A hand-tilted camera under a toy aircraft's nose has a two-piece housing, and this is the rear half. The joint plane contains the tilt axis, which is the datum. The front half is 15 × 12.6 mm with 3 mm corners, and has 1.26 mm holes, 3 mm deep, at (±5.6, ±3.9). A fixed 3 mm trunnion enters from each side and carries an O-ring of 1 mm cord, centred 5.95 mm from the middle, whose friction holds the tilt.

The camera's ribbon, 6 mm wide with a 12.5 mm end, leaves to the rear. A wall stands 8.5 mm behind the axis. Looking straight down, the camera must stop against two fixed ribs at ±4.6 mm, whose lower edges are 6.3 mm above the axis and whose rear faces are 0.9 mm ahead of it. Yearly need: 200,000.

Splitting the housing on the tilt axis lets both O-rings be laid in before it is closed. This half therefore carries half of each trunnion bore, 3.2 mm across, and half of each ring groove. The groove is 4.7 mm across, so it squeezes the 1 mm cord to 0.85 mm.

It is an ABS moulding with a 1.25 mm wall, which thins to just over 1 mm where the top and bottom slope, and is thickened round the grooves. Four 1.2 mm pegs line it up with the front half for gluing.

The back tapers to a depth of 5.9 mm. Two tabs go on to 8.3 mm, just short of the wall behind. With the camera looking down they point up and overlap the fixed ribs by 2 mm. Their half height of 0.9 mm sets the stop at 90°.

The ribbon leaves by a slit 6.6 mm wide. Its end is wider than that, so a 1.4 mm slot runs from the slit to the top edge, and the ribbon is slipped in edgewise.

CAD program (build123d, mm):

```python
"""Camera back. The tilt axis is the x axis; the camera looks along +z, with y up, and this half lies behind z = 0."""

from math import radians, tan
from build123d import *

WALL = 0.9
THICK_WALL = 1.25
SLIGHT_DRAFT = 0.6  # degrees, on the pegs' bosses, the pads round the grooves and the ribbon's slot
CAMERA_HALF_WIDTH = 7.5
CAMERA_HALF_HEIGHT = 6.3
CAMERA_BACK_ROWS = [(0, 7.5, 6.3, 3), (2, 7.4, 5.9, 3), (3.8, 7.2, 4.9, 2.9), (5.1, 6.9, 3.5, 2.4), (5.9, 6.4, 1.9, 1.4)]  # depth behind the joint plane, half width, half height, corner
CAMERA_PEG_X, CAMERA_PEG_Z, CAMERA_PEG_D = 5.6, 3.9, 1.2
CAMERA_STOP_X = 4.6
CAMERA_TAB_END = 8.3
CAMERA_TAB_HALF = 0.9
TRUNNION_D = 3
RING_SQUEEZED = 0.85
RING_GROOVE = 1.3
RING_X = CAMERA_HALF_WIDTH - WALL - RING_GROOVE / 2


def level(z):
    return Plane.XY.offset(z)


def both_sides(shape):
    return [shape, shape.mirror(Plane.YZ)]


def peg(x, y, z0, z1, d, draft=SLIGHT_DRAFT):
    """A round boss or core pin, d across at z0, that narrows toward z1."""
    height = abs(z1 - z0)
    base = Plane((x, y, z0), z_dir=(0, 0, z1 - z0))
    return Solid.make_cone(d / 2, d / 2 - height * tan(radians(draft)), height, base) if draft else Solid.make_cylinder(d / 2, height, base)


def pad(corners, z0, z1, draft=SLIGHT_DRAFT, radius=0):
    """An outline at z0 that is drawn toward z1 and narrows on its way."""
    area = sum(a[0] * b[1] - a[1] * b[0] for a, b in zip(corners, [*corners[1:], corners[0]]))
    with BuildPart() as body:
        with BuildSketch(level(z0)) as plan:
            Polygon(*corners[::1 if area > 0 else -1], align=None)
            if radius:
                fillet(plan.vertices(), radius)
        extrude(amount=abs(z1 - z0), taper=draft)
    return body.solid() if z1 > z0 else body.solid().mirror(level(z0))


def rib(x0, x1, y0, y1, z0, z1, draft=SLIGHT_DRAFT, radius=0):
    return pad([(x0, y0), (x1, y0), (x1, y1), (x0, y1)], z0, z1, draft, radius)


def rounded_plan(plane, half, y0, y1, r0, r1):
    """A rectangle about x = 0 with one corner radius at y0 and another at y1."""
    with BuildSketch(plane) as plan:
        with Locations((0, (y0 + y1) / 2)):
            Rectangle(2 * half, y1 - y0)
        fillet(plan.vertices().group_by(Axis.Y)[0], r0)
        fillet(plan.vertices().group_by(Axis.Y)[-1], r1)
    return plan.sketch


def camera_section(z, half_width, half_height, corner):
    return rounded_plan(level(z), half_width, -half_height, half_height, corner, corner)


def trunnion_bore():
    """Through both halves, with a lead-in and the groove of a friction ring at each end."""
    r = TRUNNION_D / 2
    groove = Solid.make_cylinder(r + RING_SQUEEZED, RING_GROOVE, Plane.YZ.offset(RING_X - RING_GROOVE / 2))
    mouth = Solid.make_cone(r, r + 0.5, 0.5, Plane.YZ.offset(CAMERA_HALF_WIDTH - 0.4))
    return Solid.make_cylinder(r + 0.1, 20, Plane.YZ.offset(-10)) + both_sides(groove) + both_sides(mouth)


def trunnion_pads(z0, z1):
    """Thicken the walls round the rings' grooves."""
    return both_sides(rib(RING_X - RING_GROOVE / 2 - WALL, CAMERA_HALF_WIDTH, -CAMERA_PEG_Z, CAMERA_PEG_Z, z0, z1))


CAMERA_PEGS = [(x * CAMERA_PEG_X, y * CAMERA_PEG_Z) for x in (1, -1) for y in (1, -1)]


def camera_back_body(wall):
    with BuildPart() as body:
        loft([camera_section(-y * (1 - wall / CAMERA_BACK_ROWS[-1][0]), width - wall, height - wall * (1 - y / 9), corner - wall * (1 - y / 9)) for y, width, height, corner in CAMERA_BACK_ROWS])
    return body.part


def ribbon_way():
    """The ribbon is slipped edgewise down this slot, for its end is wider than its slit."""
    return rib(-0.7, 0.7, 0, CAMERA_HALF_HEIGHT + 1, -CAMERA_TAB_END, 0)


with BuildPart() as back:
    add(camera_back_body(0))
    with BuildPart(mode=Mode.SUBTRACT):
        add(camera_back_body(THICK_WALL))
        add([peg(x, y, -CAMERA_BACK_ROWS[-1][0], 0, 2.7) for x, y in CAMERA_PEGS] + trunnion_pads(-CAMERA_BACK_ROWS[-1][0], 0), mode=Mode.SUBTRACT)
    for x, y in CAMERA_PEGS:
        add(peg(x, y, 0, 2.2, CAMERA_PEG_D, 0))
    # two tabs meet the fixed ribs when the camera looks straight down; held against the wall behind, they bring it close enough to its axis for the trunnions to enter
    add(both_sides(rib(CAMERA_STOP_X - 1, CAMERA_STOP_X + 1, -CAMERA_TAB_HALF, CAMERA_TAB_HALF, 0.4 - CAMERA_BACK_ROWS[-1][0], -CAMERA_TAB_END, 0)))
    add(rib(-3.3, 3.3, -0.6, 0.6, -3, -CAMERA_TAB_END, 0, 0.4), mode=Mode.SUBTRACT)  # slit of the ribbon
    add(ribbon_way(), mode=Mode.SUBTRACT)
    add(trunnion_bore(), mode=Mode.SUBTRACT)

result = back.part
```
